A fitter who works at the switch cabinet on a gantry's bridge stands between its two girders, 620 mm apart, and needs a floor there. Let x run along the bridge from the cabinet's front. The floor should begin within 20 mm of it and reach at least to x = 900. A cross member with a flat top joins the girders from x = 80 to 380, and its top lies 50 mm below theirs. Five cables, the thickest 16 mm, go down at x = 399 to 425 within 35 mm of the rear girder. The floor carries a person with tools, 1.5 kN on a strip 300 mm wide. Twelve a year, indoors.

The gap is narrow and both girders can hold the plate, so it needs no frame. I lay a flat S355 plate, 970 by 616 mm, on the cross member and weld its long edges to the girders. It runs from x = 10 to 980. A plate as wide as the gap jams where the welds of the cross member draw the girders together. At 616 mm, 2 mm a side are left for its own welds to bridge.

Thickness follows from the span. With 1.5 kN in the middle of 620 mm, a strip 300 mm wide sees 233 N m. At 4.76 mm its section modulus is 1.13 cm³, so the stress is about 205 MPa, counted as if the edges were free to turn.

The cables get a notch in the rear edge, 140 mm long and 45 mm deep, from x = 330 to 470. They pass so close to the girder that a closed hole would leave only a sliver of plate beside it. The plate is laser-cut and painted with the bridge. Plain paint is slippery under an oily shoe, so I have grit strewn into the top coat.

The end at x = 980 is open, and a fitter who steps back over it falls about 6 m. I ask the bridge's designer for a guard rail there, 1.1 m high, with a knee rail and a toe board, on two posts of 33.7 x 3.2 mm tube. They stand in two sockets of 42.4 x 3.2 mm tube, 150 mm long and closed below, which are welded upright to the girders' inner faces at x = 1005, 25 mm below their tops. There they clear the end of my plate, which needs no cut for them. The cabinet's door swings out to x = 1113 and would strike a straight rail. Its lower edge passes 330 mm above the floor, so the posts lean out by 150 mm between 150 and 300 mm above the floor, and carry the knee rail and the handrail at x = 1155. The rail has to lift out, since the gantry's carriage passes over this end. It must stand whenever someone is on the floor, and must be out before the carriage runs. The bridge's model still lacks the sockets and the rail.

The model, in FreeCAD:

```python
"""Service floor."""

import FreeCAD as App
import Part
from FreeCAD import Vector

T5 = 4.76
GIRDER_PITCH = 870
GIRDER_W = 250
BRIDGE_TIE_LENGTH = GIRDER_PITCH - GIRDER_W
SERVICE_FLOOR = -5220, -4250
SERVICE_FLOOR_PLAY = 2  # on each side, between the girders; the welds bridge it
DUCT_X = -4750


def make_service_floor():
    """Closes the gap between the girders in front of the cabinet, in gritted paint; cables go down through its notch.

    Here x starts at the middle of the bridge, so the cabinet's front lies at x = -5230; y points to the rear girder.
    """
    (x0, x1), y = SERVICE_FLOOR, BRIDGE_TIE_LENGTH / 2 - SERVICE_FLOOR_PLAY
    floor = Part.makeBox(x1 - x0, 2 * y, T5, Vector(x0, -y, 0))
    notch = Part.makeBox(140, 45, T5, Vector(DUCT_X - 150, y - 45, 0))
    return floor.cut(notch)


result = make_service_floor()
Part.show(result)
```
